A baby's bath basin, 30,000 a year, hangs on two level 20 mm rails whose axes are 471 mm apart; heights are from these axes, x from mid-length. One rail is straight to x = ±305, the other to ±267, where each bends down into legs at x = ±365 and ±327 that cross midway between the rails, 369 mm below. Four clips, 50 mm long, screw on 19.4 mm above the axes, at x = -220 and 283 on the longer rail, -220 and 240 on the other. Their 3.5 mm tapping screws reach 9.2 mm into the basin's bosses. The basin needs an opening of 700 x 370 mm, 200 mm of depth, marks at 10 and 20 litres, places for a reclining newborn and a sitting child, and room for soap, sponge and bottle. Its drain takes a 21.5 mm soft plug with a 36 x 54 mm top, 4 mm thick, and a 25 mm bore hose. It carries 310 N at 37 °C, plus 200 N on an end. The mould has no moving sides.

One injection moulding in PP gives the basin, its rail seats and its drain together. The wall is 2.8 mm, with mostly 6 degrees of draft in the basin and 3 on the skirt, and nothing undercut but the 0.2 mm engravings, which strip off the mould.

The rails lie in the channel under the rolled rim. Twelve thin cross ribs, notched at 12 mm radius, sit on them; four of these also keep the clips from turning. Two T-shaped ribs outside the shorter rail's bends stop lengthwise sliding.

The crossing legs shape the basin's ends. At one end the seat narrows to 200 mm at the floor, between arm rests. At the other, the back rest rises at about 30 degrees over the legs, below a deck with a soap dish, a sponge tray and a bottle well. A hump 52 mm high keeps either child from sliding.

From the deck end, the floor falls 0.3 degrees to a 21 mm drain, in a well 4 mm deep that hides the plug's top. A 25.4 mm spigot takes the hose. Off the rails, the basin stands on four rings under the floor, 14 to 15 mm high and 1.3 mm thick at the sole. They are open below: pads sunk into the floor as hollows would keep about 0.12 litre in all that can't reach the drain. The drain still doesn't empty the basin quite: behind the well the floor falls on by under 0.5 mm and keeps a few millilitres, and splashes stay in the deck's trays. The instructions must tell the carer to lift the basin off, tip it out and dry it after each bath.

The part in build123d (millimetres):

```python
"""Tub. Heights are from the ground, with the rails' axes at z = 909.4; the longer rail is on the -Y side."""

from math import asin, copysign, cos, radians, sin, tan
from build123d import *

TUBE_D = 20
PIVOT_Z, LEAN = 540, 32.5  # the open legs lean so far from upright
RAIL_UP = 438
LEG_GAP = 18
OUTER_X = 365
INNER_X = OUTER_X - TUBE_D - LEG_GAP
NEAR_CLIPS_X = (-220, 283)
FAR_CLIPS_X = (-220, 240)
CLIP_T = 3.8
CLIP_W = 50  # of the springy back, inside the rim
CLIP_BACK = 17.5
PILOT_D = 2.7
BOSS_D = 8
RAIL_Y = RAIL_UP * sin(radians(LEAN))
RAIL_Z = PIVOT_Z + RAIL_UP * cos(radians(LEAN))
BOSS_Z = RAIL_Z + CLIP_BACK + CLIP_T / 2
CLIPS = [(x, -RAIL_Y) for x in NEAR_CLIPS_X] + [(x, RAIL_Y) for x in FAR_CLIPS_X]
WALL = 2.8
RIM_Z, SKIRT_Z, LEDGE_Z, FLOOR_Z, SOLE_Z = 942, 912, 916, 713, 696
RIM = (254.5, (-488, 420, 204), (454, 600, 60))
BOWL = (210, (-424, 165, 280), (362, 260, 170))
SEAT = (100, (-362, 84, 160), (100, 84, 160))  # between the arm rests of the round end, at the floor
RIM_R, OPENING_R, SKIRT_DRAFT, DRAFT, FLOOR_R = 18, 9, 3, 6, 26
FALL = 0.3  # of the floor toward the drain
SEAT_DRAFT, ARM_X, ARM_CORNER_R, ARM_R, ARM_ROOT_R = 15, -126, 66, 16, 22
ARM_SIDE = [(-560, 900, 0), (-185, 852, 45), (-90, 735, 0), (-90, 600, 0), (-560, 600, 0)]
LEDGE, LEDGE_R = [(-429, 55, 50), (-446, 100, 45), (-400, 175, 110), (-315, 211, 130), (-150, 200, 20)], 10  # half of the soap ledge
CREASE = [(-100, 720), (270, 930), (270, 720)]  # slants up each side wall
CREASE_Z, CREASE_DRAFT, CREASE_R = 765, 2, 14  # it fades into the wall at this height
BACK_REST = [
    ((74, 112, 660), 13, (60, 660)),
    ((94, 112, 715), 13, (90, 695)),
    ((110, 113, 792), 13, (118, 712)),
    ((142, 114, 833), 14, (150, 731)),
    ((202, 116, 816), 14, (205, 761)),
    ((266, 120, 806), 14, (265, 793)),
    ((304, 129, 816), 22, (322, 820)),
    ((320, 148, 850), 28, (350, 850)),
    ((340, 165, 900), 32, (372, 900)),
]
FLANK, SUPPORT_BASE, ROOT_R = [(2.8, 0), (1.9, 0.75), (1, 1), (-1, 1)], 640, 10  # across a support, in half widths and shares of its height
HUMP_X, HUMP_D, HUMP_H, HUMP_DRAFT, HUMP_R = -5, 64, 52, 8, 22  # crotch hump
TRAYS = [
    ((201, (0, 330, 75), (428, 330, 75)), 15, 0, 250, 13, 26),  # sponge tray
    ((205, (0, 520, 60), (432, 520, 60)), 28, -178, 0, 12, 30),  # tray that runs into the bottle well
]
BOTTLE, BOTTLE_DEEP = ((365, -178), 72, 68), 42  # bottle well: middle, length, width
DISH, DISH_AT, DISH_DEEP, DISH_R = (26, (-57, 16, 100), (57, 16, 100)), (403, -10), 20, 11  # oval soap dish
DISH_LIP_W, DISH_LIP_H, DISH_LAND = 5, 2.5, 9
TRAY_R, TRAY_LIP_R = 4, 3
SOAP_AT, SOAP_ANGLE, SOAP_PITCH, SOAP_W, SOAP_H = (-373, 143), 43, 7, 4.5, 3
SOAP_RIBS = (62, 56, 46, 30)  # lengths of the ribs on each corner ledge
BADGE_Z, BADGE_W, BADGE_H, ENGRAVE = 898, 76, 46, 0.2
LEVELS_Z, LEVEL_L, LEVEL_W = (777, 825), 50, 3  # fill lines on the round end: 10 litres for a newborn, 20 at most
PADS = [(-298, 47, 36, 30), (-29, 147, 92, 22)]  # rings under the floor: x, y, and the length and width of the sole
DRAIN_X, DRAIN_D, SEAT_H = -205, 21, 4.5
WELL_L, WELL_W, WELL_Z, WELL_R = 72, 42, 709, 2  # the plug lies flush in this well
WELL_TAPER, WELL_LIP_R = 30, 5
SPIGOT_D, SPIGOT_L, SPIGOT_BORE = 25.4, 9, 22.4  # takes a push-on hose of 25 mm (1 inch) bore
SPRUE_X, SPRUE_D, SPRUE_Z, DEGATE_D, DEGATE_POINT = -70, 5.5, 707.5, 6, 1.8  # the sprue is drilled back to a stub
RIB_T, RIB_L, RIB_GAP, NOTCH_R, RIBS_X = 1.3, 180, 0.5, 12, (-262, -90, 35, 150)  # ribs under the rim
STOP_X, STOP_Y, STOP_Z, STOP_W = INNER_X + 2, 219, 890, 20  # end stops


def oblong(half, *ends):
    """Two straight sides, and two ends of three arcs each."""
    with BuildSketch() as plan:
        with BuildLine():
            joints = []
            for way, (tip, tip_r, side_r) in zip((-1, 1), ends):
                turn = asin((side_r - half) / (side_r - tip_r))
                x, y = tip - way * tip_r * (1 - cos(turn)), tip_r * sin(turn)
                joints.append(x - way * side_r * cos(turn))
                ThreePointArc((x, -y), (tip, 0), (x, y))
                for side in (-1, 1):
                    RadiusArc((x, side * y), (joints[-1], side * half), -way * side * side_r)
            for y in (-half, half):
                Line(*((x, y) for x in joints))
        make_face()
    return plan.sketch


def rounded(corners):
    with BuildSketch() as outline:
        Polygon(*[corner[:2] for corner in corners], align=None)
        for x, y, r in corners:
            if r:
                fillet(outline.vertices().sort_by_distance((x, y, 0))[0], r)
    return outline.sketch


def slot(at, length, width):
    with BuildSketch() as outline:
        with Locations(at):
            SlotOverall(length, width)
    return outline.sketch


def grown(outline, grow):
    with BuildSketch() as sketch:
        add(outline)
        if grow:
            offset(amount=grow)
    return sketch.sketch


def drafted(plan, level, low, high, angle):
    """A prism that has this plan at this level, and narrows upward by the angle."""
    with BuildPart() as prism:
        with BuildSketch(Plane.XY.offset(low)):
            add(plan)
        extrude(amount=high - low + 1, dir=(0, 0, 1))
        draft(prism.faces().filter_by(Plane.XY, reverse=True), Plane.XY.offset(level), angle)
        split(bisect_by=Plane.XY.offset(high), keep=Keep.BOTTOM)
    return prism.part


def pocket(plan, level, floor, angle, floor_r, grow, fall=0):
    """A drafted hollow with a rounded floor, grown all round."""
    with BuildPart() as hollow:
        add(drafted(grown(plan, grow / cos(radians(angle))), level, floor - 2 * WALL, max(level + 5, floor + 25), -angle))
        split(bisect_by=Plane((DRAIN_X, 0, floor - grow)).rotated((0, -fall, 0)))
        fillet(hollow.faces().sort_by(Axis.Z)[0].edges(), floor_r + grow)
    return hollow.part


def arm_rests(shrink):
    """A horseshoe round the seat, which gives the tub its waist."""
    with BuildSketch() as plan:
        with Locations((ARM_X, 0)):
            Rectangle(400, 600, align=(Align.MAX, Align.CENTER))
        add(oblong(*SEAT), mode=Mode.SUBTRACT)
        fillet(plan.vertices().group_by(Axis.X)[-1].sort_by(Axis.Y)[1:3], ARM_CORNER_R)
    with BuildPart() as arms:
        add(drafted(grown(plan.sketch, -shrink), FLOOR_Z, SOLE_Z, LEDGE_Z, SEAT_DRAFT))
        with BuildSketch(Plane.XZ):
            add(grown(rounded(ARM_SIDE), -shrink))
        extrude(amount=400, both=True, mode=Mode.INTERSECT)
        fillet(arms.edges(Select.NEW).filter_by(lambda e: e.center().X > BOWL[1][0] and abs(e.center().Y) < BOWL[0]), ARM_R - shrink)
    return arms.part


def smooth(points):
    """Four times as many points, with the corners rounded off."""
    points = [points[0] * 2 - points[1], *points, points[-1] * 2 - points[-2]]
    for _ in range(2):
        points = [p for p in points for _ in range(2)]
        for _ in range(3):
            points = [(a + b) / 2 for a, b in zip(points, points[1:])]
    return points[1:-1]


def back_rest(shrink):
    """The newborn's sloping back rest between its two arm supports."""
    rows = []
    for (x, y, z), w, (mid_x, mid_z) in BACK_REST:
        section = [(y + k * w, SUPPORT_BASE + (z - SUPPORT_BASE) * share) for k, share in FLANK] + [(y - 2.6 * w, mid_z + 3), (y / 4, mid_z)]
        half = [(mid_x + (x - mid_x) * min(v / y, 1) ** 2, v, h) for v, h in section]
        rows.append(smooth([*(Vector(u, -v, h) for u, v, h in half), *map(Vector, half[::-1])]))
    grid = [smooth(line) for line in zip(*rows)]
    way = lambda line, k: line[min(k + 1, len(line) - 1)] - line[max(k - 1, 0)]
    points = [[p - way(line, j).cross(way([other[j] for other in grid], i)).normalized() * shrink for j, p in enumerate(line)] for i, line in enumerate(grid)]
    return Solid.extrude(Face.make_surface_from_array_of_points(points, tol=0.1, min_deg=3), (0, 0, -300))


def creases(shrink):
    """A steeper panel in each side wall, whose upper edge is the slanting crease."""
    y = BOWL[0] - (RIM_Z - CREASE_Z) * tan(radians(DRAFT)) + shrink
    with BuildPart() as panels:
        with BuildSketch(Plane((0, y, CREASE_Z), x_dir=(1, 0, 0), z_dir=(0, -1, tan(radians(CREASE_DRAFT))))):
            with Locations((0, -CREASE_Z)):
                Polygon(*CREASE, align=None)
            if shrink:
                offset(amount=-shrink)
        extrude(amount=-30)
        fillet(panels.faces().sort_by(Axis.Y)[0].edges().filter_by(lambda e: e.center().Z > CREASE_Z and e.center().X < BOWL[0]), CREASE_R - shrink)
        mirror(about=Plane.XZ)
    return panels.part


def hump(shrink):
    with BuildPart() as knob:
        add(drafted(grown(slot((HUMP_X - DRAIN_X, 0), HUMP_D, HUMP_D), -shrink), 0, -10, HUMP_H - shrink, HUMP_DRAFT))
        fillet(knob.edges().sort_by(Axis.Z)[-1], HUMP_R - shrink)
    return Pos(DRAIN_X, 0, FLOOR_Z) * Rot(0, -FALL, 0) * knob.part


def basin(grow):
    """The bathing room, grown all round."""
    with BuildPart() as room:
        add(pocket(oblong(*BOWL), RIM_Z, FLOOR_Z, DRAFT, FLOOR_R, grow, FALL))
        for feature, root_r in ((back_rest, ROOT_R), (hump, ROOT_R), (arm_rests, ARM_ROOT_R)):
            add(feature(grow), mode=Mode.SUBTRACT)
            fillet(room.edges(Select.NEW), root_r + grow)
        add(pocket(rounded(LEDGE + [(x, -y, r) for x, y, r in LEDGE[::-1]]), RIM_Z, LEDGE_Z, DRAFT, LEDGE_R, grow))
        fillet(room.edges(Select.NEW).filter_by(lambda e: e.center().Z < RIM_Z), LEDGE_R - grow)
        add(creases(grow), mode=Mode.SUBTRACT)
    return room.part


def tub_block(shrink):
    """The rolled rim and the basin, as the top of a solid block."""
    with BuildPart() as block:
        add(drafted(grown(oblong(*RIM), -shrink), SKIRT_Z, SKIRT_Z, RIM_Z - shrink, SKIRT_DRAFT))
        fillet(block.edges().group_by(Axis.Z)[-1], RIM_R - shrink)
        with Locations((0, 0, SKIRT_Z)):
            Box(1100 + shrink, 600 + shrink, 250 + shrink, align=(Align.CENTER, Align.CENTER, Align.MAX))
        add(basin(shrink), mode=Mode.SUBTRACT)
        fillet(block.faces().filter_by(Plane.XY).sort_by(Axis.Z)[-1].inner_wires().edges(), OPENING_R - shrink)
    return block.part


def dish_plan():
    return Location(DISH_AT, 90) * oblong(*DISH)


def tray_plan(edge, land, low, high, corner_r):
    """A curved tray, which follows the bowl's end and the oval dish."""
    with BuildSketch() as plan:
        with Locations((BOWL[2][0], (low + high) / 2)):
            Rectangle(250, high - low)
        add(oblong(*edge), mode=Mode.INTERSECT)
        add([grown(oblong(*BOWL), land), grown(dish_plan(), DISH_LAND)], mode=Mode.SUBTRACT)
    return grown(grown(plan.faces().sort_by(SortBy.AREA)[-1], -corner_r), corner_r)


def trays(grow):
    return [pocket(tray_plan(*outline), RIM_Z, RIM_Z - depth, DRAFT, TRAY_R, grow) for *outline, depth in TRAYS]


def bottle_well(grow):
    return pocket(slot(*BOTTLE), RIM_Z, RIM_Z - BOTTLE_DEEP, DRAFT, TRAY_R, grow)


def dish(grow):
    return pocket(dish_plan(), RIM_Z, RIM_Z - DISH_DEEP, DRAFT, DISH_R, grow)


def plug_well(grow):
    return pocket(slot((DRAIN_X - (WELL_L - WELL_W) / 2, 0), WELL_L, WELL_W), WELL_Z, WELL_Z, WELL_TAPER, WELL_R, grow)


def pads():
    """Four rings that the tub stands on, open below, so that the floor above them keeps no water."""
    with BuildPart() as rings:
        for x, y, length, width in PADS:
            for side in (-1, 1):
                add(drafted(slot((x, side * y), length, width), SOLE_Z, SOLE_Z, FLOOR_Z, -0.6))
                add(drafted(slot((x, side * y), length - 2 * RIB_T, width - 2 * RIB_T), SOLE_Z, SOLE_Z, FLOOR_Z, 0.6), mode=Mode.SUBTRACT)
    return rings.part


def rail_ribs():
    """Cross ribs in the rim, notched for the rails, and a boss for each clip, with a rib on its outer side that keeps it from turning."""
    places = [(x, y) for x in RIBS_X for y in (-RAIL_Y, RAIL_Y)] + [(x + copysign(RIB_GAP + (CLIP_W + RIB_T) / 2, x), y) for x, y in CLIPS]
    with BuildPart() as ribs:
        with BuildSketch(Plane.XY.offset(SKIRT_Z)):
            with Locations(places):
                Rectangle(RIB_T, RIB_L)
        extrude(amount=RIM_Z - SKIRT_Z, taper=-0.6)
        with BuildSketch(Plane.XY.offset(BOSS_Z)):
            with Locations(CLIPS):
                Circle(BOSS_D / 2)
        extrude(amount=RIM_Z - BOSS_Z, taper=-0.6)
        with BuildSketch(Plane.YZ):
            with Locations([(y, RAIL_Z + TUBE_D / 2 - NOTCH_R) for y in (-RAIL_Y, RAIL_Y)]):
                Circle(NOTCH_R)
        extrude(amount=OUTER_X, both=True, mode=Mode.SUBTRACT)
        with BuildSketch(Plane.XY.offset(BOSS_Z)):
            with Locations(CLIPS):
                Circle(PILOT_D / 2)
        extrude(amount=RIM_Z - WALL - BOSS_Z - 0.5, taper=0.5, mode=Mode.SUBTRACT)
    return ribs.part


def end_stops():
    """Two T-ribs hang outside the shorter rail's bends, so that the tub can't slide along the rails."""
    with BuildPart() as stops:
        with BuildSketch(Plane.XY.offset(STOP_Z)):
            with Locations((STOP_X, STOP_Y)):
                Rectangle(RIB_T, STOP_W, align=(Align.MIN, Align.CENTER))
                Rectangle(STOP_W, RIB_T, align=(Align.MIN, Align.CENTER))
        extrude(amount=RIM_Z - WALL / 2 - STOP_Z, taper=-0.5)
        mirror(about=Plane.YZ)
    return stops.part


def soap_ribs():
    with BuildPart() as ribs:
        for k, length in enumerate(SOAP_RIBS):
            with BuildSketch(Plane.XY.offset(LEDGE_Z - 5)):
                with Locations(Location(SOAP_AT, SOAP_ANGLE) * Pos(0, k * SOAP_PITCH)):
                    Rectangle(length, SOAP_W)
            extrude(amount=SOAP_H + 5, taper=8)
        fillet(ribs.edges().group_by(Axis.Z)[-1], 1)
        mirror(about=Plane.XZ)
    return ribs.part


def engraving():
    """The seat for the label on the deck's end wall, and the fill lines on the seat's."""
    with BuildPart() as badge:
        with BuildSketch(Plane.YZ.offset(INNER_X)):
            with Locations((0, BADGE_Z)):
                Ellipse(BADGE_W / 2, BADGE_H / 2)
        extrude(amount=100)
        add(drafted(grown(oblong(*BOWL), ENGRAVE), RIM_Z, FLOOR_Z, RIM_Z, -DRAFT), mode=Mode.INTERSECT)
    with BuildPart() as levels:
        with BuildSketch(Plane.YZ.offset(-INNER_X)):
            with Locations([(0, z) for z in LEVELS_Z]):
                SlotOverall(LEVEL_L, LEVEL_W)
        extrude(amount=-100)
        add(arm_rests(ENGRAVE), mode=Mode.SUBTRACT)
    return [badge.part, levels.part]


with BuildPart() as under:  # the room under the tub
    add(tub_block(WALL))
    add([*trays(WALL), bottle_well(WALL), dish(WALL), plug_well(WALL), pads(), rail_ribs(), end_stops()], mode=Mode.SUBTRACT)
    for x, z, d in ((DRAIN_X, WELL_Z - WALL - SPIGOT_L, SPIGOT_D), (SPRUE_X, SPRUE_Z, SPRUE_D)):
        with BuildSketch(Plane.XY.offset(z)):
            with Locations((x, 0)):
                Circle(d / 2)
        extrude(amount=20, taper=-1, mode=Mode.SUBTRACT)
with BuildPart() as deck:
    add(trays(0))
    add(bottle_well(0))
    fillet(deck.edges(Select.NEW).filter_by(lambda e: e.center().Z < RIM_Z), TRAY_R)
with BuildPart() as tub:
    add(tub_block(0))
    add(deck.part, mode=Mode.SUBTRACT)
    fillet(tub.edges(Select.NEW), TRAY_LIP_R)
    add(drafted(grown(dish_plan(), DISH_LIP_W), RIM_Z, RIM_Z, RIM_Z + DISH_LIP_H, DRAFT))
    add(dish(0), mode=Mode.SUBTRACT)
    fillet(tub.faces().sort_by(Axis.Z)[-1].edges(), 2)
    add(plug_well(0), mode=Mode.SUBTRACT)
    fillet(tub.edges(Select.NEW), WELL_LIP_R)
    add(soap_ribs())
    add(engraving(), mode=Mode.SUBTRACT)
    add(under.part, mode=Mode.SUBTRACT)
    with Locations((SPRUE_X, 0, SPRUE_Z + DEGATE_POINT / 2)):
        Cone(DEGATE_D / 2, 0, DEGATE_POINT, mode=Mode.SUBTRACT)
    with Locations((DRAIN_X, 0, WELL_Z)):
        Hole(DRAIN_D / 2, SEAT_H)
    with BuildSketch(Plane.XY.offset(WELL_Z - SEAT_H)):
        with Locations((DRAIN_X, 0)):
            Circle(SPIGOT_BORE / 2)
    extrude(amount=-SPIGOT_L, taper=-0.6, mode=Mode.SUBTRACT)

result = tub.part
```
